Each indexing table has two small air valves worked by a cam rod, and both use this poppet. Distances are from the valve seat.

Towards the rod, the housing has an 8 mm throat, 5 mm deep, then a 4 mm bore that breaks into the rod's 8 mm bore. The rod's axis crosses at 14.85 mm. Its 4.5 mm neck must leave the shut poppet alone; its cone, at 35° to the rod's axis, then lifts the poppet 0.8 mm. No air may leak along the 4 mm bore.

On the other side is an 11 mm room, 9.15 mm deep in one valve and 9.95 mm in the other. Its first 1.15 mm, next to the seat, is 14 mm wide and holds an O-ring 11 x 1.5 mm, which seals the joint there. A light spring, 5.3 mm inside, pushes from its end. Air at up to 8 bar enters here and holds the valve shut. Returning air must lift the poppet by itself. Sealing is by a rubber washer, 4 x 10 x 1.5 mm. The feeds are 3 mm drillings. 900 cycles an hour, oil mist. Make 1,000 a year.

The poppet must seal at 8 bar, yet open when a cone pushes its tip. The air holds it with 50 mm² × 0.8 MPa = 40 N.

The stem is 3.95 mm across and ends 12.2 mm from the seat, 0.4 mm short of the rod's neck. Its tip is turned to the slope of the cam, so the two meet along a line. The cam also pushes sideways with 40 × tan 35° = 28 N. At the O-ring groove, where the stem is only 2.3 mm thick, that gives at most 28 × 3.7 / 1.2 = 86 MPa.

The washer is stretched over a 6 mm collar into a groove and backed by a 10 mm head. Lifted 0.8 mm, the valve opens π × 8 × 0.6 = 15 mm² at the seat, twice a 3 mm drilling. The O-ring around the washer leaves less: squeezed to 1.15 mm, it is about 1.8 mm wide and 14 − 2 × 1.8 = 10.4 mm inside, so the air has π / 4 × (10.4² − 10²) = 6.4 mm². That is slightly less than the drilling's 7.1 mm², so the valve throttles the air about as much as the drilling does. A 4.5 mm spigot guides the spring and limits the lift under returning air.

It is turned from 31CrMoV9 and nitrided against wear at the tip, and the stem is ground.

The model, in build123d:

```python
"""Poppet."""

from math import radians, tan
from build123d import *

SIDE = 270
HALF = SIDE / 2
FRONT_T = 17
FRONT_Y = FRONT_T - HALF
FACE_SEAL = (8, 1.15)
CAM_AT = (-23.5, -102)
CAM_NECK_D = 4.5
CAM_ANGLE = 35
VALVE_SEAL = (14, FACE_SEAL[1])
VALVE_ROOM = (11, 8)
STEM_BORE = 4
VALVE_GAP = 0.4
VALVE_STOP = 1.5
STEM_D, STEM_TIP_D, STEM_GROOVE, COLLAR_D, HEAD_D, HEAD_T, SPIGOT_D = 3.95, 1, (2.3, -9.8, -8.5), 6, 10, 1.5, 4.5
WASHER_Z = (-0.2, 1.3)  # from the seat; the air presses it 0.2
SEAT_Y, CAM_SLOPE = FRONT_Y + VALVE_SEAL[1], tan(radians(CAM_ANGLE))
VALVE_SPRING_Z, ROOM_FLOOR = WASHER_Z[1] + HEAD_T, VALVE_SEAL[1] + VALVE_ROOM[1]


def turned(*profile):
    """A body of revolution about z from (radius, z) corners."""
    with BuildPart() as body:
        with BuildSketch(Plane.XZ):
            Polygon(*profile, align=None)
        revolve(axis=Axis.Z)
    return body.part


def tube(inner, outer, z0, z1):
    return turned((inner / 2, z0), (outer / 2, z0), (outer / 2, z1), (inner / 2, z1))


def poppet_profile():
    """From the tip to the head; z is 0 on the seat."""
    r, tip, end = STEM_D / 2, STEM_TIP_D / 2, SEAT_Y - CAM_AT[1] + CAM_NECK_D / 2 + VALVE_GAP
    return [(tip, end), (r, end + (r - tip) * CAM_SLOPE), (r, WASHER_Z[0] - 1), (COLLAR_D / 2, WASHER_Z[0] - 1),
            (COLLAR_D / 2, WASHER_Z[1]), (HEAD_D / 2, WASHER_Z[1]), (HEAD_D / 2, VALVE_SPRING_Z)]


profile, tail = poppet_profile(), ROOM_FLOOR - VALVE_STOP
with BuildPart() as poppet:
    add(turned((0, profile[0][1]), *profile, (SPIGOT_D / 2, VALVE_SPRING_Z), (SPIGOT_D / 2, tail), (0, tail)))
    add(tube(STEM_GROOVE[0], HEAD_D, *STEM_GROOVE[1:]), mode=Mode.SUBTRACT)
    add(tube(STEM_BORE, HEAD_D, *WASHER_Z), mode=Mode.SUBTRACT)

result = poppet.part
```
